- Lowest piece of a robot arm: carries the first joint and takes in the arm's cables.
- Datum: mounting plate's top, arm's axis.
- Plate: bore Ø120.12; eight M8 × 20 screws from below on Ø146, 45° apart from 22.5°, 13.5 mm above the plate; 6 mm dowel at (0, 73).
- Joint hub: Ø172, from 97.5 to 113.5 up. Twelve radial M6 threads at 105.5 up, 30° apart from 15°, but the two beside +x at ±11°.
- Joint housing: Ø188, turning, from 114.5 up.
- Service socket facing +x: M4 on 52 × 30, centre 30 up.
- Facing −y, 40 up: connector at x = −10, body Ø21.5, M3 on 28 square; connector M16 × 1.5 at x = 24.
- Earth lug inside: M6 × 16 screw from above at (−67, 0), on bare metal.
- Peaks: 1,147 N m twist, 1,534 N m bending.
- People may touch it. 120 a year.

Everything main here is round, so I turn the foot from thick 6061-T6 tube, which saves boring out a solid bar. It is Ø188 like the joint above and 113.5 mm high, which leaves a 1 mm gap to the turning housing.

The floor is 20 mm thick, so the M8 screws get their full 13.5 mm of thread. A 4 mm pilot centres the foot in the plate. Above the floor the wall is 15 mm thick.

The hub sits in a 16 mm deep socket, held by twelve countersunk M6 screws. In bending the worst one takes 2 × 1,534 / (12 × 0.086) = 3.0 kN, or 148 MPa in shear. The two shifted holes let the hub in one way only. A rebate 42 high and 1.5 deep takes a rubber band that covers the screws.

The connectors need flat seats. Two flats are milled 86 mm from the axis, 60 mm high, and leave 6.9 mm of wall. Left square, their upper edges would be sharp where a hand can reach them, so I break them by 0.5 mm, and the lower ones too. The upright edges are blunt, at 156°, and stay as milled.

The part in CadQuery (millimetres):

```python
"""Arm foot."""

import cadquery as cq

PITCH = {3: 0.5, 4: 0.7, 5: 0.8, 6: 1, 8: 1.25, 10: 1.5, 12: 1.75}
CLEAR = {3: 3.4, 4: 4.5, 5: 5.5, 6: 6.6, 8: 9, 10: 11, 12: 13.5}
SUNK_HEAD = 2.24  # ISO 10642, times the thread
DOWEL_SLIP = 6.03
REGISTER = 0.12
EDGE = 0.5  # lead-in of turned pieces, and the break on the edges of the flats
COLUMN_TOP = 1335
ARM_PLATE_T, FOOT_BORE, FOOT_FLOOR, FOOT_PCD, FOOT_BAND = 15, 128, 20, 146, 42
FOOT_DOWEL, FOOT_EARTH, FOOT_CABLE_D, FOOT_CABLE_Z = (0, FOOT_PCD / 2), (-67, 0), 22, 40
INLET_X = -10
INLET_HOLES = 28
INLET_TAIL = 16
SIGNAL_X = 24
SIGNAL_THREAD = 16
SIGNAL_TAIL = 15
SHOULDER_Z = 1560
SHOULDER_DROP = 96  # joint gap to the branch's axis
GAP = 1
BAND_T = 1.5
HUB_INDEX = 4  # two radial screws of a hub stand so many degrees nearer its x, so that it fits one way only
SOCKET_X_FACE, SOCKET_Z, SOCKET_HOLES = 86, 30, [(y, z) for y in (-26, 26) for z in (-15, 15)]  # service socket on the foot

NECK = 188
HUB_D, HUB_SCREWS, HUB_THREAD, HUB_L = 172, 12, 6, 16
FOOT_H = SHOULDER_Z - SHOULDER_DROP - GAP / 2 - COLUMN_TOP - ARM_PLATE_T


def tap(face, points, d, engaged):
    """A blind thread for a screw that goes in so far, with its core hole."""
    return (
        face.pushPoints(points).hole(d, engaged + 1.6 * PITCH[d])
        .pushPoints(points).hole(d - PITCH[d], engaged + 3.3 * PITCH[d])
    )


def hub_screw():
    """The countersunk hole of a radial screw along +x, with room for its head."""
    seat = NECK / 2 - BAND_T - 0.3
    clear, head = CLEAR[HUB_THREAD] / 2, SUNK_HEAD * HUB_THREAD / 2
    start = seat - (NECK - HUB_D) / 2
    return (
        cq.Workplane("XY")
        .polyline([(start, 0), (start, clear), (seat - (head - clear), clear), (seat, head), (seat + 1, head), (seat + 1, 0)])
        .close()
        .revolve(360, (0, 0, 0), (1, 0, 0))
        .translate((0, 0, FOOT_H - HUB_L / 2))
    )


def flat_cut():
    """What is cut away for a flat that looks toward +x, with its lower edge broken"""
    x, outer = SOCKET_X_FACE, NECK / 2
    return (
        cq.Workplane("XZ")
        .polyline([(x - EDGE - 1, -1), (outer + 1, -1), (outer + 1, 2 * SOCKET_Z), (x, 2 * SOCKET_Z), (x, EDGE)])
        .close()
        .extrude(outer, both=True)
    )


def rim_cut():
    """What is cut away to break the round rim above that flat"""
    rim, top = NECK / 2, 2 * SOCKET_Z
    over_flat = cq.Workplane("XY").box(20, 2 * rim, 10, centered=(False, True, True)).translate((SOCKET_X_FACE, 0, top))
    return (
        cq.Workplane("XZ")
        .polyline([(rim - EDGE - 1, top - 1), (rim + 1, top - 1), (rim + 1, top + EDGE + 1)])
        .close()
        .revolve(360, (0, 0, 0), (0, 1, 0))
        .intersect(over_flat)  # leaves the rim over the flat alone
    )


def make_arm_foot():
    outer, socket, pilot, bore = NECK / 2, (HUB_D + REGISTER) / 2, FOOT_BORE / 2 - 4, FOOT_BORE / 2 - 9
    band, band_z, ledge, ledge_z = outer - BAND_T, FOOT_H - FOOT_BAND, socket - 7, FOOT_H - HUB_L
    foot = (
        cq.Workplane("XZ")
        .polyline([
            (bore, -4 + EDGE), (bore + EDGE, -4),
            (pilot - EDGE, -4), (pilot, -4 + EDGE),
            (pilot, 0),
            (outer - EDGE, 0), (outer, EDGE),
            (outer, band_z - EDGE), (outer - EDGE, band_z),
            (band, band_z),
            (band, FOOT_H - EDGE), (band - EDGE, FOOT_H),
            (socket + EDGE, FOOT_H), (socket, FOOT_H - EDGE),
            (socket, ledge_z),
            (ledge + EDGE, ledge_z), (ledge, ledge_z - EDGE),
            (ledge, FOOT_FLOOR),
            (bore + EDGE, FOOT_FLOOR), (bore, FOOT_FLOOR - EDGE),
        ])
        .close()
        .revolve(360, (0, 0, 0), (0, 1, 0))
    )

    floor = foot.copyWorkplane(cq.Workplane("XY", origin=(0, 0, FOOT_FLOOR)))
    foot = (
        floor.polarArray(FOOT_PCD / 2, 22.5, 360, 8).hole(8, FOOT_FLOOR)
        .pushPoints([FOOT_DOWEL]).hole(DOWEL_SLIP, FOOT_FLOOR)
        .pushPoints([FOOT_EARTH]).hole(6, FOOT_FLOOR)
    )

    angles = [(k + 0.5) * 360 / HUB_SCREWS for k in range(HUB_SCREWS)]
    angles[0] -= HUB_INDEX
    angles[-1] += HUB_INDEX
    screw = hub_screw()
    for angle in angles:
        foot = foot.cut(screw.rotate((0, 0, 0), (0, 0, 1), angle))

    # flats for the service socket and for the arm's connectors; a hand meets the edges of both
    for turn in (0, -90):
        for tool in (flat_cut(), rim_cut()):
            foot = foot.cut(tool.rotate((0, 0, 0), (0, 0, 1), turn))

    # service socket
    flat = foot.copyWorkplane(cq.Workplane("YZ", origin=(SOCKET_X_FACE, 0, 0)))
    foot = flat.pushPoints([(0, SOCKET_Z + 4)]).hole(16, 10)
    foot = tap(foot, [(y, SOCKET_Z + z) for y, z in SOCKET_HOLES], 4, 5)

    # the arm's connectors
    flat = foot.copyWorkplane(cq.Workplane("XZ", origin=(0, -SOCKET_X_FACE, 0)))
    foot = (
        flat.pushPoints([(INLET_X, FOOT_CABLE_Z)]).hole(FOOT_CABLE_D, INLET_TAIL)
        .pushPoints([(SIGNAL_X, FOOT_CABLE_Z)]).hole(SIGNAL_THREAD, SIGNAL_TAIL + 2)
    )
    half = INLET_HOLES / 2
    return tap(foot, [(INLET_X + x, FOOT_CABLE_Z + z) for x in (-half, half) for z in (-half, half)], 3, 4)


result = make_arm_foot()
```
